This housing holds the springs that help lift a robot's arm, and swings on two side pins between frame ears 336 mm apart; all of it must pass between them. From the pins' axis, z runs forward along the strut. Each pin has a needle bearing, 72 mm outside and 23 wide, with its outer end 164 mm from the strut's axis. Three nested springs, 262/216, 208/170 and 162/132 mm outside and inside, push forward with up to 33 kN in all; their front ends lie at z = 328, 332 and 332. A 260 mm piston travels behind them. A 70 mm rod leaves at the front through a bronze ring, 84 mm across, whose inner flange bears at z = 296, and an 84 × 8 mm wiper, with grease between. A cover closes the rear at z = −140 with ten M10 screws on a 304 mm circle; while the rod is unhooked from the arm, the springs press the piston onto this cover with 14 kN. Yearly need: 1,500.

The springs push the front wall forward and the side pins hold it back, so the barrel between them is in tension. With a 300 mm outside and 12 mm of wall it carries 33,000 / (π × 288 × 12) = 3 MPa. Casting sets the wall, not load.

Ductile iron, sand cast on its side round one core, gives barrel, front wall and pin bosses in one piece. Each bearing seat sees 16,500 / (72 × 23) = 10 MPa.

The 276 mm bore clears piston and outer spring, even where the pin bosses stand into it and leave 268 mm: 4 mm remain beside the piston and 3 mm beside the spring. At the front it narrows to 266 mm and centres that spring; a 4 mm step centres the middle one, and the hub round the rod centres the inner one. The hub also gives the bronze ring its length.

The rear rim widens to 330 mm for the cover's screws and still passes the ears. With the rod unhooked, each screw holds 14,000 / 10 = 1,400 N, little for an M10; but a press must hold the cover before they are loosened, or the springs throw it off. Both ends and both bosses are milled. A nipple hole in the nose leads to the room between ring and wiper.

The part in CadQuery (millimetres):

```python
"""Balancer housing. UP (+z) is forward along the strut, DOWN its rear; REAR (+x) lies across it."""

import cadquery as cq
import math

PITCH = {8: 1, 10: 1.5}
STOCK = 3  # machining allowance on castings
DRAFT = 1.5
LEAD_IN = 0.8
SEAT = 0.02  # the needle bearings' bores are this much under size
GREASE_WAY = 5

BALANCER_BOSS = 164
NEEDLE_END_PLAY = 0.5
BALANCER_RADIUS, BALANCER_WALL = 150, 12
BALANCER_JOINT = -140
BALANCER_FLOOR, FLOOR_STEP, BALANCER_NOSE, GUIDE_RING_Z = 328, 4, 344, 296
BALANCER_RIM, BALANCER_CIRCLE = 165, 304
NEEDLE_D, NEEDLE_WIDTH = 72, 23


def spun(plane, corners):
    """Corners (radius, height, blend) revolved about the plane's y axis; the first corner is sharp."""
    points = [cq.Vector(c[0], c[1]) for c in corners]
    profile = cq.Workplane(plane).moveTo(points[0].x, points[0].y)
    for k in range(1, len(corners)):
        here = points[k]
        if len(corners[k]) < 3:
            profile = profile.lineTo(here.x, here.y)
            continue
        radius = corners[k][2]
        back = (points[k - 1] - here).normalized()
        ahead = (points[(k + 1) % len(points)] - here).normalized()
        half = back.getAngle(ahead) / 2
        start = here + back * (radius / math.tan(half))
        crown = here + (back + ahead).normalized() * (radius / math.sin(half) - radius)
        end = here + ahead * (radius / math.tan(half))
        profile = profile.lineTo(start.x, start.y).threePointArc((crown.x, crown.y), (end.x, end.y))
    axis = profile.plane.yDir.toTuple()
    return profile.close().revolve(360, (0, 0, 0), (0, 1, 0)).rotate((0, 0, 0), axis, 17)


slope = math.tan(math.radians(DRAFT))

# Skin with its drafted trunnion bosses
skin = spun("XZ", [
    (0, BALANCER_JOINT), (BALANCER_RIM, BALANCER_JOINT), (BALANCER_RIM, BALANCER_JOINT + 26, 5),
    (BALANCER_RADIUS, BALANCER_JOINT + 36, 12), (BALANCER_RADIUS, 270, 200),
    (145, BALANCER_NOSE + STOCK, 16), (0, BALANCER_NOSE + STOCK),
])
bosses = spun("XY", [
    (0, 110), (59, 110), (59 - (BALANCER_BOSS - 110) * slope, BALANCER_BOSS), (0, BALANCER_BOSS),
]).mirror("XZ", union=True)

# The wall centres the outer spring, a step the middle one and the guide ring's hub the inner one
r = BALANCER_RADIUS - BALANCER_WALL
floor = BALANCER_FLOOR + FLOOR_STEP
room = spun("XZ", [
    (0, -220), (r, -220), (r, 268, 188),
    (133, BALANCER_FLOOR, 1.5), (106, BALANCER_FLOOR), (105, floor), (65, floor),
    (62, GUIDE_RING_Z, 6), (39, GUIDE_RING_Z), (39, 410), (0, 410),
])
pads = spun("XY", [
    (0, 150), (52, 150), (52 - 16 * slope, 134, 2), (0, 134),
]).mirror("XZ", union=True)

piece = skin.union(bosses).cut(room.cut(pads))

# Nose facing and guide ring seat
nose = spun("XZ", [
    (0, GUIDE_RING_Z - 1), (42, GUIDE_RING_Z - 1), (42, BALANCER_NOSE - LEAD_IN), (42 + LEAD_IN, BALANCER_NOSE),
    (140, BALANCER_NOSE), (140, BALANCER_NOSE + STOCK + 1), (0, BALANCER_NOSE + STOCK + 1),
])
piece = piece.cut(nose)

# Bearing seats with their ring reliefs
seat_r = (NEEDLE_D - SEAT) / 2
seat_floor = BALANCER_BOSS - NEEDLE_WIDTH
bearing_seats = spun("XY", [
    (0, seat_floor - NEEDLE_END_PLAY), (32.5, seat_floor - NEEDLE_END_PLAY), (32.5, seat_floor),
    (seat_r, seat_floor), (seat_r, BALANCER_BOSS - LEAD_IN), (seat_r + LEAD_IN, BALANCER_BOSS),
    (seat_r + LEAD_IN, BALANCER_BOSS + 4), (0, BALANCER_BOSS + 4),
]).mirror("XZ", union=True)
piece = piece.cut(bearing_seats)

# Cover screws: M10, drilled deeper than the tap
for d, depth in [(10, 18), (10 - PITCH[10], 18 + 2 * PITCH[10])]:
    piece = piece.cut(
        cq.Workplane("XY", origin=(0, 0, BALANCER_JOINT))
        .polarArray(BALANCER_CIRCLE / 2, 0, 360, 10)
        .circle(d / 2)
        .extrude(depth)
    )

# A grease way, tapped M8 x 1 for a DIN 71412 nipple
for d, depth in [(8, 7), (8 - PITCH[8], 7 + 2 * PITCH[8]), (GREASE_WAY, 22)]:
    piece = piece.cut(
        cq.Workplane("XY", origin=(54, 0, BALANCER_NOSE)).circle(d / 2).extrude(-depth)
    )

# Cross way from the guide ring seat to the grease way
way = cq.Vector(math.cos(math.radians(150)), 0, math.sin(math.radians(150)))
mouth = cq.Vector(55, 0, BALANCER_NOSE - 20.5) + way * 18
cross_way = cq.Workplane(cq.Plane(origin=mouth, xDir=(0, 1, 0), normal=way)).circle(2).extrude(-18)

result = piece.cut(cross_way)
```
